Grease pumped into this part drives it forward off a fixed ram, to tighten a crawler's track through a spring. Positions run rearward from its front face.

- Front: a spring seat bears on the end face with up to 47 kN, and an M24 tie rod enters 32 mm.
- Ram: head 44.9 mm in diameter and 36 mm long. From the first fitting, the part must travel 55 mm rearward and 30 mm forward.
- Rear: a gland with M50 × 1.5 thread reaches 34 mm into the mouth and stops the ram's head. Room for this part is 257 mm.
- Grease valve: M16 × 1.5, 18 mm shank, sealing washer 22 mm across. It is reached with a socket of 28 mm outside diameter through a window in the beam's wall, from 13 to 177 mm as first fitted.
- Pressure: 300 bar.

Mud outside, grease inside; 300 a year.

Strokes and ram add up to the length: 85 mm of solid base, 55 back, 36 for the head, 30 forward and 34 for the gland make 240 mm.

It is turned from C45 bar, 60.3 mm across, with a 45 mm bore finished smooth for the ram's seal. The wall is 7.7 mm thick, and 300 bar gives about 105 MPa at the bore. A tapered lead-in behind the gland's thread lets the seal enter uncut.

The valve must stay in the window at both ends of travel. That leaves 43 to 122 mm, or 57 to 108 for the middle of the socket. I put it at 68 mm, in the solid base, on a milled flat about 30 mm wide that seats the washer.

An 18 mm hole from the bore's floor meets the valve's hole and lets the grease through. The tie rod's M24 hole comes from the other side, threaded 38 mm deep. About 6 mm of steel remains between its drill point and the valve's hole, so pressure cannot reach the rod's thread.

The part in OpenSCAD (millimetres):

```openscad
// Grease cylinder. From its face on the spring's seat rearward along z; the valve is toward x, and stays behind the window over the whole stroke.

$fn = 96;
eps = 0.01;

ADJUST = 55;
TAKE_UP = 30;
ROD_THREAD = 24;
ROD_IN_BASE = 32;
RAM_D = 45;
RAM_HEAD_L = 36;
GLAND_THREAD = 50;
GLAND_THREAD_L = 19;
GLAND_RELIEF = 4;
GLAND_L = 34;
CYLINDER_D = 60.325;
CYLINDER_BASE = 85;
CYLINDER_L = CYLINDER_BASE + ADJUST + RAM_HEAD_L + TAKE_UP + GLAND_L;
VALVE_Z = 68;
VALVE_FLAT = 26;
VALVE_FLAT_L = 28;
VALVE_THREAD = 16;

// Blind holes: [d, depth, tap_d, tap_depth]
VALVE_HOLE = [14.5, 25, VALVE_THREAD, 19.5];
SUMP = [18, 17];
ROD_HOLE = [21, ROD_IN_BASE + 16, ROD_THREAD, ROD_IN_BASE + 6];


// The (r, z) outline of a blind hole, down from z = 0; a thread stands at its major diameter.
function drilled(sizes, point = 118) =
    let (
        r = sizes[0] / 2,
        depth = sizes[1],
        mouth = len(sizes) > 2
            ? [[sizes[2] / 2, eps], [sizes[2] / 2, -sizes[3]], [r, -sizes[3]]]
            : [[r, eps]]
    )
    concat([[0, eps]], mouth, [[r, -depth], [0, -depth - r / tan(point / 2)]]);


module blind_hole(sizes) {
    rotate_extrude()
        polygon(drilled(sizes));
}


// As (r, z), from the mouth inward: the gland's thread, its relief, the seal's lead-in, bore.
function cylinder_bore() =
    let (
        r = RAM_D / 2,
        major = GLAND_THREAD / 2,
        relief = CYLINDER_L - GLAND_THREAD_L - 1,
        floor_z = relief - GLAND_RELIEF
    )
    [
        [major + 0.5, CYLINDER_L],
        [major, CYLINDER_L - 0.5],
        [major, relief],
        [major + 0.2, relief],
        [major + 0.2, floor_z],
        [r + 1.5, floor_z],
        [r, floor_z - 5],
        [r, CYLINDER_BASE]
    ];


module grease_cylinder() {
    difference() {
        rotate_extrude()
            polygon(concat(
                [
                    [0, 0],
                    [CYLINDER_D / 2 - 1, 0],
                    [CYLINDER_D / 2, 1],
                    [CYLINDER_D / 2, CYLINDER_L]
                ],
                cylinder_bore(),
                [[0, CYLINDER_BASE]]
            ));

        translate([VALVE_FLAT, -CYLINDER_D / 2, VALVE_Z - VALVE_FLAT_L / 2])
            cube([CYLINDER_D, CYLINDER_D, VALVE_FLAT_L]);

        translate([VALVE_FLAT, 0, VALVE_Z])
            rotate([0, 90, 0])
                blind_hole(VALVE_HOLE);

        translate([0, 0, CYLINDER_BASE])
            blind_hole(SUMP);

        rotate([180, 0, 0])
            blind_hole(ROD_HOLE);
    }
}


grease_cylinder();
```
